- Four of these hang the lower half of a robot's plastic shell under its base plate and set its height.
- Upper neighbour: a 10 mm aluminium plate with a 6.6 mm hole, countersunk on top for an M6 screw.
- Lower neighbour: the shell's floor, 3.5 mm ABS with a 6.6 mm hole. Its inner face lies 48.8 mm under the plate, and the two holes are in line.
- The whole shell weighs about 6 kg. Allow for 5 g when the robot is set down hard, about 75 N a post.
- The shell comes off for service from below, while the post stays on the plate.
- Rain and cement splash reach it.
- Yearly need: 200.

This is a spacer that must accept a screw at each end, so I take 14 mm bright bar in 6061, face it to 48.8 mm and tap both ends M6. Only the length matters, and facing on the lathe sets it.

Each thread is 12 mm deep, with its drill hole 14 mm deep. The two holes together take 28 mm and leave about 21 mm solid between them. Two separate screws let the shell come off while the upper one keeps the post in place. A single long bolt would drop the post each time.

The 14 mm diameter leaves a ring of more than 100 mm² round the 6.6 mm hole, against which the ABS is clamped. The 75 N hang on the M6 threads, which can take far more. The ends have a 0.4 mm chamfer, so that no burr keeps the post from standing square.

CAD program (CadQuery, mm):

```python
"""Tub post."""

import cadquery as cq

PITCH = {2: 0.4, 2.5: 0.45, 3: 0.5, 4: 0.7, 5: 0.8, 6: 1, 8: 1.25, 10: 1.5, 12: 1.75}
LEAD = 0.4  # chamfer of the ends
SKIRT_Z = 58
SHELL_WALL = 3.5
FLANGE_D = 154
AXLE_Z = FLANGE_D / 2
PILLOW_BLOCK_H = 33.3  # shaft height
PLATE_Z = AXLE_Z + PILLOW_BLOCK_H
POST_D = 14


def tapped(body, face, d, depth):
    """A blind thread, drilled two pitches deeper."""
    return body.faces(face).workplane().cboreHole(d - PITCH[d], d, depth, depth + 2 * PITCH[d])


length = PLATE_Z - SKIRT_Z - SHELL_WALL
thread = 6

post = cq.Workplane("XY").circle(POST_D / 2).extrude(length).edges("%CIRCLE").chamfer(LEAD)
for end in (">Z", "<Z"):
    post = tapped(post, end, thread, 12)

result = post
```
